Three motor leads, each 2.2 mm thick and lying side by side at 2.3 mm pitch, run along the top of a quadcopter's arm and need protection from grass, knocks and the propeller above. The arm is 11.5 mm wide and free from 25 to 108 mm from the motor's axis, but slots along its middle, up to 7.9 mm wide with 2 mm ribs between them, leave only its edges to fix to; the leads are threaded before they are soldered. Two leads at a time carry 20 A through 0.82 mm² of copper, and 12,000 covers are needed a year.

Since the leads are threaded before soldering, the cover can be a closed duct, which needs no lid or clips. PVC duct is extruded by the metre, so each piece is only sawn to 70 mm and stuck down.

The leads are 6.8 mm wide together. With 0.6 mm walls, a duct of 9.4 x 3.8 mm has 8.2 x 2.6 mm inside, enough to push them through. It also spans the slots, though at the outer end only about 0.5 mm of flat base rests on the arm along each side, so the ribs matter to the bond. The upper corners are rounded to 1.6 mm, and six fine ribs run along the top.

Heat needs a test: two leads give 2 x 20² x 0.0015 ohm = 1.2 W in the duct, and PVC softens at about 75 °C.

The model, in build123d:

```python
"""Wire cover. A ribbed duct along z with an adhesive back at y = 0."""

from build123d import *

COVER_LENGTH = 70
COVER_W = 9.4
COVER_H = 3.8
COVER_WALL = 0.6
COVER_R = 1.6
COVER_RIBS, COVER_RIB_PITCH, COVER_RIB = 6, 1.1, (0.5, 0.15)


def outline(points):
    """A face through (x, y, corner radius) points."""
    with BuildSketch() as sketch:
        Polygon(*[p[:2] for p in points], align=None)
        for x, y, radius in points:
            if radius:
                fillet(sketch.vertices().sort_by_distance((x, y, 0))[0], radius)
    return sketch.sketch


def flipped(points, sx=-1, sy=1):
    return [(sx * x, sy * y, *rest) for x, y, *rest in points]


def symmetric(half):
    """The whole outline from its half at +x."""
    return half + [p for p in flipped(half)[::-1] if p[0]]


def arch(inset):
    return outline(symmetric([(COVER_W / 2 - inset, inset, 0.3), (COVER_W / 2 - inset, COVER_H - inset, COVER_R - inset)]))
with BuildPart() as part:
    with BuildSketch():
        add(arch(0))
        with Locations((0, COVER_H)), GridLocations(COVER_RIB_PITCH, 0, COVER_RIBS, 1):
            Rectangle(COVER_RIB[0], 2 * COVER_RIB[1])
        add(arch(COVER_WALL), mode=Mode.SUBTRACT)
    extrude(amount=COVER_LENGTH)

result = part.part
```
